On each side of a toy dog's four knees there is a round recess that wants a dark cover, made to look like a joint's bolt. It carries nothing.

- Recess: 16.6 mm across and 3 mm deep, in white ABS, its mouth flared over the last 1.2 mm. The floor has a dimple in the middle, 3.2 mm across and 0.5 deep.
- A child's nails must find no grip; if they do, the disc has to stand a 70 N pull.
- Eight per dog, 800,000 a year, put in by hand.

At 800,000 a year this must be one shape for all eight places, quick to mould and to fit. It is ABS, like the knee, so one glue bonds both.

The disc is 16.5 mm across, 0.05 mm clear all round, and 2.5 mm thick, so its rim lies 0.5 mm below the knee's face, and the recess's flare bares only about 0.3 mm of its straight side, which gives a nail little grip. A raised bar, 6.5 x 2 x 0.6 mm, and a fine ring groove make the bolt's look; the bar stands only 0.1 mm proud.

Underneath it is hollow, with a 1.3 mm top that cools fast. A rim 0.9 mm wide takes the glue: about 42 mm2, so 70 N through the middle would be 1.7 MPa. But a nail pulls at the edge, 8.25 mm from the middle, which also tilts the disc: the glue on that side would then bear about 5.5 MPa, to be proved by test with the pull at the edge. The gate is on a small pip in the middle. Its stub hangs into the dimple and can't hold the disc off its seat.

The part in build123d (millimetres):

```python
"""Knee disc."""

from build123d import *

KNEE_DISC = 16.6
KNEE_RECESS = 3
KNEE_PIP = 1.6

r, top = KNEE_DISC / 2 - 0.05, KNEE_RECESS - 0.5
with BuildPart() as disc:
    with BuildSketch(Plane.XZ):
        Polygon((0, 0), (KNEE_PIP / 2, 0), (KNEE_PIP / 2 + 0.4, top - 1.3), (r - 2.2, top - 1.3), (r - 1.2, 0), (r - 0.3, 0), (r, 0.3), (r, top - 0.4), (r - 0.4, top), (r - 1.4, top), (r - 1.5, top - 0.3), (r - 2, top - 0.3), (r - 2.1, top), (0, top), align=None)
    revolve(axis=Axis.Z)
    with BuildSketch(Plane.XY.offset(top)):
        RectangleRounded(6.5, 2, 0.4)
    extrude(amount=0.6)

result = disc.part
```
